A small quadcopter's circuit board rests with its corners in four notched posts. This part holds it down from above and takes the blow when the craft lands on its back. Measure from the board's centre, with z = 0 at its top face, level with the post tops.

- Posts at (±16.25, ±27), each with a 45° cone 3.6 mm across and 0.4 high, drilled for a 2 x 10 mm thread-forming screw. The tops are 4.4 mm wide and run 4 mm inward between their round ends.
- Board 28.5 x 52 mm, pushed up by foam at its middle.
- Push switch at (0, -4.5): body 6 x 6 mm, legs 9 mm across in x and 1.3 high, button top at z = 5. A thumb must reach it.
- Solder pads at x = ±12.3, y from -8 to 4.2, and at (-6.5, -18) and (-2.4, -18), stay open.
- Load: 20 N down on one screw.
- Printed-parts workshop, 20 a year.

An X ties the four posts together in straight lines and leaves the solder pads at the sides open. The bars are 4.4 mm wide, like the posts, and 3 mm thick. Shoes 0.6 mm high at the ends press on the board's corners and keep the bars off the rest of it.

The switch sits close to where the bars cross. A 6.8 mm square window gives its body 0.4 mm all round but cuts into both bars. A wider waist and a triangular web beyond the window close a ring round it, so the load still has a path. A shallow relief underneath clears the switch's legs by 0.3 mm in height.

The top, at z = 3.6, leaves the button 1.4 mm proud for the thumb. Countersinks below fit over the posts' cones and centre the part before the screws go in. It is printed in ABS, top on the bed and shoes up, without supports.

The model, in CadQuery:

```python
"""Brace. The X over the controller; its shoes, on z = 0, hold the board's corners down."""

import math
import cadquery as cq

CORNERS = [(-1, -1), (1, -1), (1, 1), (-1, 1)]
CLEAR_D = 2.4
LEAD_IN = 0.3
DIMPLE_PLAY = 0.1
POST_X, POST_Y = 16.25, 27
POST_L = 4
BAR_W = 4.4
PILOT_CONE_D = 3.6
POSTS = [(sx * POST_X, sy * POST_Y) for sx, sy in CORNERS]
SWITCH_AT = (0, -4.5)
BRACE_T, SHOE_T = 3, 0.6
WAIST_W, WAIST_L = 12.4, 12.6
BRIDGE_Y = -14.7
WINDOW_W = 6.8
RELIEF_W, RELIEF_H = 10, 1  # over the switch's legs
ON_FLOOR = (True, True, False)


def cross_bars(width):
    """Two bars that cross at the origin and run from post to post."""
    bars = cq.Workplane("XY", origin=(0, 0, SHOE_T))
    length = 2 * math.hypot(POST_X, POST_Y) + width
    angle = math.degrees(math.atan2(POST_Y, POST_X))
    bar = bars.slot2D(length, width, angle).extrude(BRACE_T)
    return bar.union(bar.mirror("YZ"))


def post_shoes():
    inward = 1 - POST_L / 2 / math.hypot(POST_X, POST_Y)
    shoes = cq.Workplane("XY")
    for x, y in POSTS:
        shoe = (
            cq.Workplane("XY", origin=(x * inward, y * inward, 0))
            .slot2D(POST_L + BAR_W, BAR_W, math.degrees(math.atan2(y, x)))
            .extrude(SHOE_T)
        )
        shoes = shoes.add(shoe)
    return shoes


bridge_x = -BRIDGE_Y * POST_X / POST_Y
waist = cq.Workplane("XY", origin=(0, 0, SHOE_T)).rect(WAIST_W, WAIST_L).extrude(BRACE_T)
bridge = (
    cq.Workplane("XY", origin=(0, 0, SHOE_T))
    .polyline([(0, 0), (-bridge_x, BRIDGE_Y), (bridge_x, BRIDGE_Y)])
    .close()
    .extrude(BRACE_T)
)
switch = cq.Workplane("XY", origin=(*SWITCH_AT, SHOE_T))

brace = (
    cross_bars(BAR_W)
    .union(waist)
    .union(bridge)
    .cut(switch.box(WINDOW_W, WINDOW_W, BRACE_T, centered=ON_FLOOR))
    .union(post_shoes())
    .cut(switch.box(RELIEF_W, WINDOW_W, RELIEF_H, centered=ON_FLOOR))
)
brace = (
    brace.faces(">Z")
    .workplane(origin=(0, 0, 0))
    .pushPoints(POSTS)
    .cskHole(CLEAR_D, CLEAR_D + 2 * LEAD_IN, 90)
)
brace = (
    brace.faces("<Z")
    .workplane(origin=(0, 0, 0))
    .pushPoints(POSTS)
    .cskHole(CLEAR_D, PILOT_CONE_D + 2 * DIMPLE_PLAY, 90)
)

result = brace
```
